An evaporation boat is a tungsten strip that 100 A heats to as much as 1800 °C in a vacuum. Each end lies on a water-cooled copper jaw, and this part presses it down there.

Datum: the jaw's top face, at the axis of an M4 hole through the jaw. The x axis points to the boat's middle.

- The jaw is 14 mm wide and 5 mm thick, and ends at x = 9 mm. From x = -8.5 mm on, its top is a land 10 mm wide, with both sides cut 2 mm lower.
- The jaw is held by an M5 cap screw on a washer 11 mm across and 1.2 mm thick, which lies on the jaw's top. The jaw slides to suit the boat, so this screw's axis lies between x = -26 mm and, with the longest boats, x = -12.5 mm.
- The boat is 10 mm wide and 0.1 mm thick. Its end lies between x = 2.5 and 4 mm, depending on its length.
- The boat must be pressed flat for good contact, and kept in line with the jaw while it is being tightened.
- Boats are changed often, with a key from above.
- Upright shields stand 18 mm either side of the middle.
- Make 60 a year.

The boat's end stops short of the screw, so the screw can't press on it directly. The clamp works as a lever. A heel 3 mm long stands on the bare jaw behind the screw, and the toe in front of it presses on the boat. With the boat's end at x = 3 mm, about 5 / 10.5 of the screw's force, a little under half, reaches the boat.

The underside in front of the heel is cut 0.1 mm higher, the boat's thickness, so the clamp sits level and bears on the whole lap. With a flat underside it would tip and press on an edge.

Two lips reach 1.5 mm down beside the jaw's land. They are 10.2 mm apart, so they guide the boat and keep the clamp from turning with the screw. They end 0.5 mm above the floor of the side cuts.

It is milled from 304 flat bar, 14.5 x 14 x 5 mm above the jaw, which stays stiff next to the hot strip. The M4 head is countersunk.

The clamp is shorter behind its screw than in front. With the longest boats, the washer of the jaw's screw reaches x = -7 mm. If the back lay at x = -8 mm, as far from the screw as the toe's end, the heel would stand 1 mm on the washer and the clamp would tip. So the back lies at x = -6.5 mm, and clears the washer by 0.5 mm.

The part in FreeCAD (millimetres):

```python
"""Boat clamp. Stands on its heel, so that the screw presses its toe on the boat; two lips keep both in line."""

import FreeCAD as App
import Part
from FreeCAD import Vector


CLEAR = {2.5: 2.9, 3: 3.4, 4: 4.5, 5: 5.5, 6: 6.6, 8: 9, 10: 11}
JAW = (39, 14, 5)
BOAT_T = 0.1
BOAT_CLAMP = (-6.5, 8)  # back and toe, from the screw's axis; the back clears the washer of the jaw's screw
CLAMP_HEEL = 3
CLAMP_LIP = (1.9, 1.5)


def countersink(d, depth, at):
    """For ISO 10642 screws, down from a point."""
    down = Vector(0, 0, -1)
    radius = 1.12 * d
    hole = Part.makeCylinder(CLEAR[d] / 2, depth, at, down)
    # At 90 degrees, the cone is as high as its radius
    return hole.fuse(Part.makeCone(radius, 0, radius, at, down))


(width, height), (back, toe), (lip, drop) = JAW[1:], BOAT_CLAMP, CLAMP_LIP
section = [(back, 0), (back + CLAMP_HEEL, 0), (back + CLAMP_HEEL, BOAT_T), (toe, BOAT_T), (toe, height), (back, height)]
points = [Vector(x, -width / 2, z) for x, z in section]
clamp = Part.Face(Part.makePolygon(points + points[:1])).extrude(Vector(0, width, 0))

lips = [
    Part.makeBox(toe - back, lip, drop + BOAT_T, Vector(back, y, -drop))
    for y in (-width / 2, width / 2 - lip)
]
clamp = clamp.multiFuse(lips).removeSplitter()
clamp = clamp.cut(countersink(4, height, Vector(0, 0, height))).removeSplitter()

result = clamp
Part.show(result)
```
